- Turns a prosthetic finger, and must slip in its gear wheel when the finger is knocked.
- Datum: the shaft's axis and the drive's mid-plane; positions along the axis.
- Wheel: 6 mm bore, from -1 to 4.15, held by its worm. In a recess 11.6 mm across it has 24 face teeth pointing to the plus side, middle plane at 2.15.
- Three disc springs and a shim press on the wheel's minus side with about 440 N; a 6 mm circlip backs them, its outer face at -4.15.
- Bushes: 6 mm bore, from 4.2 to 5.5 on both sides; O-rings outside them, to 6.7.
- A cap at each end, with a 3.5 mm slot from 7.1 to 8.35, drives the finger; an M2 screw holds it.
- Torque, shared by both ends: 2.2 N m in a grip, 3.8 N m when slipping.
- Greased. 1,200 a year.

The 24 face teeth settle the process: they face a flange, and milling them would be slow. Metal moulding forms them with the blank. 420 stainless can be hardened for the teeth and then ground on journals, groove and flats.

The flange is 11.4 mm across and about 1.5 mm thick, inside the wheel's recess. Springs and circlip pull the wheel's teeth against it, so the axial force closes within the shaft and never reaches the bushes.

The journals are 5.97 mm for 0.03 mm of play. Each end has two flats 3.485 mm apart and about 4.85 mm wide. On 1.25 mm of length, 1.1 N m an end gives about 220 MPa at their edges, and just under 390 MPa when the clutch slips. A 1.6 mm bore runs right through and is tapped M2 from both ends.

CAD program (CadQuery, mm):

```python
"""Knuckle shaft."""

import math
import cadquery as cq

FAR = 150  # length of a cut that goes right through
SIDES = (1, -1)
TAP_DRILL = {2: 1.6, 2.5: 2.05, 3: 2.5, 4: 3.3}
WHEEL_Y = (-1, 4.15)
WHEEL_BORE = 6
BUSH_PLAY = 0.03
TANG_SLOT, TANG_PLAY, TANG_FROM, SHAFT_END = 3.5, 0.015, 7, 8.35
SHAFT_D = WHEEL_BORE - BUSH_PLAY
SHIM = (12, 6, 0.2)
DISCS, DISC_HEIGHT = 3, 0.75  # in series, and each as fitted
SPRING_SEAT = WHEEL_Y[0] - DISCS * DISC_HEIGHT
CIRCLIP, CIRCLIP_GROOVE_W = (8.2, 5.7, 0.7), 0.8  # DIN 471 for a 6 mm shaft, as it sits in its groove
CIRCLIP_Y = SPRING_SEAT - SHIM[2] - CIRCLIP[2]
CLUTCH_TEETH, CLUTCH_R, CLUTCH_Y, CLUTCH_FLANK, CREST_R = 24, (4.3, 5.6), 2.15, 50, 0.3
DETENT, CLUTCH_ROOT, CLUTCH_FLANGE_D, CLUTCH_FLANGE_TOP = 0.3, 0.2, 11.4, 3.8  # the roots lie so far from the teeth's middle plane
JOURNAL_END, SHAFT_ROOT_D = CLUTCH_Y - DETENT / 2, 6.25  # inside its ring of teeth the shaft is not ground
CAP_TAP = 3.8
SHAFT_SINK_D = 2.6


def tooth_profile(radius):
    """Section of a clutch tooth at a radius, with its crest rounded."""
    tip, foot = DETENT / 2, -CLUTCH_ROOT - 0.1
    half = radius * math.tan(math.pi / CLUTCH_TEETH / 2)
    run = 2 * radius / sum(CLUTCH_R) / math.tan(math.radians(CLUTCH_FLANK))
    points = [(flank * (half - level * run), level) for flank, level in ((-1, foot), (1, foot), (1, tip), (-1, tip))]
    return cq.Sketch().polygon([*points, points[0]]).vertices(">Y").fillet(CREST_R)


def clutch_tooth():
    """A face tooth that points down. Its flanks run toward the axis, so that they bear all along as they lift."""
    inner, outer = CLUTCH_R
    return (
        cq.Workplane("YZ", origin=(inner, 0, 0))
        .placeSketch(tooth_profile(inner), tooth_profile(outer).moved(cq.Location(cq.Vector(0, 0, outer - inner))))
        .loft(ruled=True)
        .rotate((0, 0, 0), (1, 0, 0), 180)
        .translate((0, 0, CLUTCH_Y))
    )


tang = TANG_SLOT - TANG_PLAY  # size across the flats

part = (
    cq.Workplane("XY", origin=(0, 0, -SHAFT_END))
    .circle(SHAFT_D / 2)
    .extrude(2 * SHAFT_END)
    .edges("%CIRCLE")
    .chamfer(0.15)
)

flange = (
    cq.Workplane("XY", origin=(0, 0, CLUTCH_Y + CLUTCH_ROOT))
    .circle(CLUTCH_FLANGE_D / 2)
    .extrude(CLUTCH_FLANGE_TOP - CLUTCH_Y - CLUTCH_ROOT)
)
root = (
    cq.Workplane("XY", origin=(0, 0, JOURNAL_END))
    .circle(SHAFT_ROOT_D / 2)
    .extrude(CLUTCH_FLANGE_TOP - JOURNAL_END)
)
part = part.union(flange).union(root)

tooth = clutch_tooth()
for k in range(CLUTCH_TEETH):
    part = part.union(tooth.rotate((0, 0, 0), (0, 0, 1), (k - 1 / 4) * 360 / CLUTCH_TEETH))

groove = (
    cq.Workplane("XY", origin=(0, 0, CIRCLIP_Y))
    .circle(CIRCLIP[0] / 2)
    .circle(CIRCLIP[1] / 2)
    .extrude(CIRCLIP_GROOVE_W)
)
part = part.cut(groove)

part = (
    part.faces(">Z")
    .workplane(origin=(0, 0, 0))
    .hole(TAP_DRILL[2])
    .faces(">Z")
    .workplane(origin=(0, 0, 0))
    .cskHole(2, SHAFT_SINK_D, 90, depth=CAP_TAP)
    .faces("<Z")
    .workplane(origin=(0, 0, 0))
    .cskHole(2, SHAFT_SINK_D, 90, depth=CAP_TAP)
)

for side in SIDES:
    for flat in SIDES:
        part = part.cut(
            cq.Workplane("XY")
            .box(FAR, FAR, FAR)
            .translate((0, flat * (tang + FAR) / 2, side * (TANG_FROM + FAR / 2)))
        )

result = part
```
